A belt-driven shaft enters the strain-wave gear that bends a welding robot's wrist. This part holds the shaft's bearings and lines up the gear with the arm. Heights count outward from the machined floor of the arm's cheek.

- Cheek: 7 mm thick, bore 45 mm; a recess in its floor is 66 mm across.
- Gear unit: directly behind the cheek, with a 45 mm bore 8.9 mm deep and twelve M3 threads on a 57 mm circle. The cheek has matching holes.
- Bearings: two, sealed, 15 × 28 × 7 mm, side by side, the outer face at height 3.
- Pulley: its 18 mm hub reaches in to the bearing. The belt runs from height 9 upward, over the screws, and can drift 0.5 mm either way between the pulley's rims.
- Load: belt pull of about 100 N at height 12, up to 5,730 rpm.
- Closed, dry room on the belt's side.
- 4,000 a year.

Everything turns on one centre line: cheek, gear unit and shaft. One spigot, 44.96 mm across and 14 mm long, does the lining up. It fills the cheek's 7 mm and goes another 7 mm into the gear unit. Spigot and bearing seat are turned in one chucking from 6061-T6 bar.

The flange is 65 mm across and 5 mm thick. With M3 heads of 3 mm on top it reaches height 8, and the belt passes 1 mm above, or 0.5 mm when it drifts inward. A flange 5.5 mm thick or more would let them rub. Twelve 3.4 mm holes let long screws clamp flange, cheek and gear unit together.

The 28 mm seat ends at a lip with a 24 mm opening, wide enough for the pulley's hub. The bearings go in from behind against that lip, and a circlip in a 29.4 mm groove keeps them there. Their seals keep the gear's grease out of the belt's room. With their centres 7 mm apart, the belt's 100 N puts 100 × 19.5 / 7 = 280 N on the outer one, a light load for its size.

The model, in build123d:

```python
"""Input housing. z = 0 is the spigot's inner end and z points outward, so the cheek's floor (height 0) lies at z = 14."""

import math
from typing import NamedTuple
from build123d import *

LEAD_IN = 0.5
PLAY = 0.04
PITCH = {3: 0.5, 4: 0.7, 5: 0.8, 6: 1, 8: 1.25, 10: 1.5, 12: 1.75, 16: 2}
TAP_DRILL = {3: 2.5, 4: 3.3, 5: 4.2, 6: 5, 8: 6.8, 10: 8.5, 12: 10.2, 16: 14}
CLEARANCE = {3: 3.4, 4: 4.5, 5: 5.5, 6: 6.6, 8: 9, 10: 11, 16: 18}
CAP_HEAD = {3: (5.5, 2.5), 4: (7, 3), 5: (8.5, 4), 6: (10, 5), 8: (13, 6), 10: (16, 8), 16: (24, 14)}  # ISO 4762: head, key
DRILL_POINT = 140
HOUSING_D, HOUSING_SPIGOT, HOUSING_FLANGE, HOUSING_NOSE = 65, 45, 5, 14
INPUT_BEARING = (15, 28, 7)
B_CASE_CIRCLE = 57


def top(z, x=0, y=0):
    return Plane((x, y, z), (1, 0, 0), (0, 0, 1))


def polar(radius, angle, x=0, y=0):
    return x + radius * math.cos(math.radians(angle)), y + radius * math.sin(math.radians(angle))


def spots(plane, points):
    return [Plane(plane.from_local_coords(point), plane.x_dir, plane.z_dir) for point in points]


def bolt_circle(plane, circle, count, start=0):
    return spots(plane, [polar(circle / 2, start + 360 * k / count) for k in range(count)])


def chamfered(profile):
    """The points of a half section (diameter, z), where a third number chamfers that corner."""
    points = []
    for before, point, after in zip(profile[-1:] + profile[:-1], profile, profile[1:] + profile[:1]):
        here = Vector(point[0] / 2, point[1])
        ends = [here + (Vector(p[0] / 2, p[1]) - here).normalized() * point[2] for p in (before, after)] if len(point) > 2 else [here]
        points += [(2 * end.X, end.Y) for end in ends]
    return points


def ring(bore, outside, z0, z1):
    return [(outside, z0), (outside, z1), (bore, z1), (bore, z0)]


def section_of(profile, plane=Plane.XY):
    """The sketch of a half section (diameter, z) beside the plane's normal."""
    with BuildSketch(Plane(plane.origin, plane.x_dir, -plane.y_dir)) as sketch:
        with BuildLine():
            Polyline([(d / 2, z) for d, z in chamfered(profile)], close=True)
        make_face()
    return sketch.sketch


def turn(profile, plane=Plane.XY, mode=Mode.ADD):
    """Revolves a half section (diameter, z) about the plane's normal, in the part that is being built."""
    revolve(section_of(profile, plane), Axis(plane.origin, plane.z_dir), mode=mode)


class Holes(NamedTuple):
    """Like holes, one under each plane. kind: drill, tap or ream. sink: diameter and height of a counterbore above the plane. fine: the pitch of a fine thread.
    spare: how far the drill goes on past a reamer."""
    at: list
    kind: str
    d: float
    depth: float
    through: bool = False
    sink: tuple = ()
    fine: float = 0
    spare: float = 1

    @property
    def pitch(self):
        return self.fine or PITCH[self.d]

    @property
    def drill(self):
        return TAP_DRILL[self.d] if self.kind == "tap" and not self.fine else self.d - self.fine - 0.2 * (self.kind == "ream")

    @property
    def full_depth(self):
        return self.depth + self.through * (2 * self.pitch if self.kind == "tap" else 0.5)

    @property
    def drill_depth(self):
        return self.full_depth + (2 * self.pitch if self.kind == "tap" else self.spare * (self.kind == "ream"))

    def cutters(self):
        point = self.drill / 2 / math.tan(math.radians(DRILL_POINT / 2))
        mouth = [(0, self.sink[1]), self.sink, (self.sink[0], 0), (self.d, 0)] if self.sink else [(0, 1), (self.d, 1)]
        step = [(self.d, -self.full_depth), (self.drill, -self.full_depth)] if self.kind != "drill" else []
        with BuildPart() as cutter:
            turn([*mouth, *step, (self.drill, -self.drill_depth), (0, -self.drill_depth - point)])
        return [plane.location * cutter.part for plane in self.at]


def screw_holes(at, size, depth, sink=0):
    return Holes(at, "drill", CLEARANCE[size], depth, True, (math.ceil(CAP_HEAD[size][0] + 0.5), sink) if sink else ())


def cut(*features):
    """Takes machined features from the part that is being built."""
    add([cutter for feature in features for cutter in feature.cutters()], mode=Mode.SUBTRACT)


C = LEAD_IN
HOUSING_LENGTH = HOUSING_NOSE + HOUSING_FLANGE
BEARING_TOP = HOUSING_LENGTH - 2
CIRCLIP = (29.4, 1.3, 1.2)  # DIN 472 for a bore of 28: groove, its width, the ring's thickness
INPUT_HOUSING = [(HOUSING_SPIGOT - PLAY, 0, C), (HOUSING_SPIGOT - PLAY, HOUSING_NOSE), (HOUSING_D, HOUSING_NOSE), (HOUSING_D, HOUSING_LENGTH, C), (INPUT_BEARING[1] - 4, HOUSING_LENGTH),
                 (INPUT_BEARING[1] - 4, BEARING_TOP), (INPUT_BEARING[1], BEARING_TOP), (INPUT_BEARING[1], 0, C)]
CIRCLIP_GROOVE = (BEARING_TOP - 2 * INPUT_BEARING[2] - CIRCLIP[1], BEARING_TOP - 2 * INPUT_BEARING[2])
INPUT_HOUSING_HOLES = screw_holes(bolt_circle(top(HOUSING_LENGTH), B_CASE_CIRCLE, 12), 3, HOUSING_FLANGE)
profile = INPUT_HOUSING

with BuildPart() as housing:
    turn(profile)
    turn(ring(INPUT_BEARING[1] - 1, CIRCLIP[0], *CIRCLIP_GROOVE), mode=Mode.SUBTRACT)
    cut(INPUT_HOUSING_HOLES)

result = housing.part
```
